- The flipper's face on a small crawler. It is pushed into dry poppy seeds and held there while the limb passes over it.
- Datum: the lower of two screws that hold it to an upright 4 mm wrist shaft. Distances run outboard and up from there.
- Metal strips clamp it front and back with M2 screws at (0, 0), (±12.5, 0) and (0, 9). A fifth screw at (0, -16) ties it to the front strip only.
- A stop finger touches its rear face about 30 mm outboard, from 12 mm up.
- The face needs at least 25 cm² and must reach at least 15 mm below the datum. Parts of the wrist begin 37 mm above it.
- The seeds push with 4 N, 10 mm outboard and 5 mm below the datum.
- It rides at the far end of a servo-driven limb, so every gram counts.
- One blade serves left or right; four a year.

Low mass at the limb's end decides the material. At 70 x 40 x 3 mm the blade is 8.4 cm³, about 3 g in cedar against 23 g in aluminium of the same thickness. The face is 28 cm² and its lower edge is 20 mm below the datum.

The blade runs from 25 mm inboard to 45 mm outboard. This covers the stop finger's contact and puts the push outboard of the shaft, so the ground can turn the blade.

It is laser-cut with the grain lengthwise, because the blade reaches 32.5 mm past its outer screw. With the 4 N spread evenly, that part bends with about 30 N mm, or 0.5 MPa. Across the grain wood is weak, and there the strips back it. The outer corners have no backing and will break first.

The five 2.2 mm holes go straight through, so the blade turns over for the other side.

CAD program (build123d, mm):

```python
"""Blade."""

from build123d import *

M2_CLEAR = 2.2
BLADE_L = 70
BLADE_H = 40
BLADE_T = 3
BLADE_INNER = 25
STRIP_PITCH = 25
STRIP_RISE = 9
WING_HOLES, SHAFT_HOLES = [(-STRIP_PITCH / 2, 0), (STRIP_PITCH / 2, 0)], [(0, 0), (0, STRIP_RISE)]
STRIP_HOLES = WING_HOLES + SHAFT_HOLES
TOE_HOLE = (0, -16)

with BuildPart() as blade:
    with BuildSketch():
        with Locations((BLADE_L / 2 - BLADE_INNER, 0)):
            RectangleRounded(BLADE_L, BLADE_H, 1)
    extrude(amount=BLADE_T)
    with Locations(*STRIP_HOLES, TOE_HOLE):
        Hole(M2_CLEAR / 2)

result = blade.part
```
